120,000 a year of a small cover for the top of a toy robot's head, where a tilted crest plate leaves an open wedge at each side.

Requirements:
- Stands on two studs, 4.9 mm across and 1.8 high, 8 mm apart from front to back.
- The crest plate's side edge is 4.1 mm inward of the stud row. Its top rises from about 5 to about 10 mm above the cover's foot; the cover should hide this edge from the side.
- Outward it should fall away almost to the plate below, whose edge is 4 mm from the row.
- Bare top, and one piece for both sides.
- Pressed on by hand.

The highest point to hide is about 10 mm up, so I make the inner side 12.8 mm high, four plates, which keeps it on the system's steps. A strip about 4 mm wide stays level on top. From there an arc drops steeply to about 2.7 mm at the outer face.

The foot is 15.8 x 7.8 mm, so it clears the crest's edge. Its two ends are alike, and turned round it fits the other side.

ABS is moulded as a shell. The hollow follows the outer arc, moved 1.3 mm inward and 1.3 mm down, which keeps the walls between 1.3 and 1.8 mm. One post between the studs, tied to the walls by a rib, gives the 0.04 mm grip together with those walls.

As drawn, that post is a thick spine: it is solid, 3.1 mm across at the foot and 3.4 mm at the top, and from about 6 mm up it runs into the sloping wall, where it will draw a sink mark in the face that shows. Before the mould is made, the post and its rib must both go: even a rib of 0.8 mm at the foot grows with its draft to 1.0 mm under the level top, which is only 1.3 mm thick, and would mark it. The long walls, 4.86 mm apart, still grip each stud by 0.04 mm; the studs' middles lie only 2.4 mm from the end walls, which keep the long walls from spreading.

With no undercut anywhere, it comes from a two-plate mould parted at the foot.

CAD program (FreeCAD, mm):

```python
"""Side slope."""

import math
import FreeCAD as App
import Part
from FreeCAD import Vector

GRID = 8  # holes and studs of the common pin-and-beam system
PLAY = 0.1  # off each face
DRAFT = 0.6
GRIP = 0.04  # interference of pins, axles and studs; the system's moulds must hold these sizes to 0.01
STUD_D = 4.9
X = Vector(1, 0, 0)


def lean(depth):
    """What the draft takes off over that depth."""
    return depth * math.tan(math.radians(DRAFT))


def oblong(length, width, z):
    x, y = length / 2, width / 2
    return Part.makePolygon([Vector(-x, -y, z), Vector(x, -y, z), Vector(x, y, z), Vector(-x, y, z), Vector(-x, -y, z)])


def raised(length, width, height):
    """An oblong drawn up from z = 0 with draft."""
    off = 2 * lean(height)
    return Part.makeLoft([oblong(length, width, 0), oblong(length - off, width - off, height)], True, True)


def brick_body(nx, ny, height):
    return raised(nx * GRID - 2 * PLAY, ny * GRID - 2 * PLAY, height)


def underside(nx, depth):
    """The room under a brick one stud wide: its walls and its pins grip the studs."""
    reach = STUD_D - GRIP
    room = raised((nx - 1) * GRID + reach, reach, depth)
    r = GRID / 2 - reach / 2
    for i in range(nx - 1):
        x = (i - (nx - 2) / 2) * GRID
        pin = Part.makeCone(r, r + lean(depth), depth, Vector(x, 0, 0))
        # ribs tie the pins to the walls
        rib = raised(1.2 + 2 * lean(depth), GRID, depth)
        rib.Placement = App.Placement(Vector(x, 0, depth), App.Rotation(X, 180))
        room = room.cut(pin).cut(rib)
    return room


nx = 2
ny = 1
curve = [(0.2, 12.8), (2.8, 7.4), (4, 1.4)]
shift = -1.3


def under(dy, dz):
    start, middle, end = [Vector(-nx * GRID, y, z) for y, z in curve]
    arc = Part.Arc(start, middle, end).toShape()
    lines = Part.makePolygon([
        end,
        Vector(end.x, end.y, -5),
        Vector(end.x, -5 * GRID, -5),
        Vector(end.x, -5 * GRID, start.z),
        start,
    ])
    profile = Part.Face(Part.Wire([arc] + lines.Edges))
    return profile.extrude(X * (2 * nx * GRID)).translated(Vector(0, dy, dz))


height = max(z for y, z in curve) + 1
body = brick_body(nx, ny, height).common(under(0, 0))
room = underside(nx, height).common(under(shift, -1.3))

result = body.cut(room)
Part.show(result)
```
